Four of these on each folding chair carry the swinging arm frames, so 12,000 are needed a year. Each holds a 6 mm rivet whose axis runs front to back, 20 mm outboard of the centreline of an upright leg top. The leg is 18 mm steel tube; level with the rivet it bends at 36 mm radius from upright to a slope of 34°, running inward and down. The lug lies against the side of the leg that faces the opposite leg. An 18 mm arm tube turns on the rivet, 2.6 mm clear of the lug, through 225°. The rivet pulls outward with an estimated 860 N when the sitter leans back, and 550 N downward when the arm is pushed.

A flat plate will do; the tube's offset bends it sideways, which is to be tested. It is 3 mm S355 steel, pierced and blanked in one stroke and then tumbled.

The nose has a 9 mm radius round the rivet, the same as the arm tube, so it doesn't stick out past it. The 6.2 mm hole keeps 5.9 mm of metal around it. At that section, 860 N gives 860 / (11.8 × 3) = 24 MPa in tension.

From the nose the plate widens by 10° on each side toward the leg. Where it reaches the heel, 21 mm from the rivet, it is 25.7 mm deep, and the 550 N push gives about 35 MPa in bending. The heel is cut at a slant, some 37 mm long between its corners. It follows the leg's bend and gives a long seam on each side of the plate for welding. The heel's corners are rounded to 2.5 mm.

The part in FreeCAD (millimetres):

```python
"""Hinge lug. Origin on the rivet. Two seams hold it on the leg: a 3 mm fillet along the whole heel, and a bead in the groove behind the plate."""

from math import radians, sin, tan
import FreeCAD as App
import Part
from FreeCAD import Vector

RIVET_HOLE_D = 6.2
LUG_R, LUG_T, LUG_TAPER, LUG_CORNER_R = 9, 3, 10, 2.5
LUG_TOP, LUG_BOTTOM = 21, 43  # from the rivet to the ends of the heel, which lies along the leg's top bend
LUG_APEX, LUG_FLARE = LUG_R / sin(radians(LUG_TAPER)), tan(radians(LUG_TAPER))
LUG_CORNERS = [(LUG_APEX, 0, LUG_R), (-LUG_TOP, (LUG_APEX + LUG_TOP) * LUG_FLARE, LUG_CORNER_R),
               (-LUG_BOTTOM, -(LUG_APEX + LUG_BOTTOM) * LUG_FLARE, LUG_CORNER_R)]

points = [Vector(x, y, -LUG_T / 2) for x, y, radius in LUG_CORNERS]
lug = Part.Face(Part.makePolygon(points + points[:1])).extrude(Vector(0, 0, LUG_T))
for x, y, radius in LUG_CORNERS:
    corner = Part.Vertex(x, y, 0)
    edge = min(lug.Edges, key=lambda e: e.distToShape(corner)[0])
    lug = lug.makeFillet(radius, [edge])

result = lug.cut(Part.makeCylinder(RIVET_HOLE_D / 2, LUG_T + 2, Vector(0, 0, -LUG_T / 2 - 1)))
Part.show(result)
```
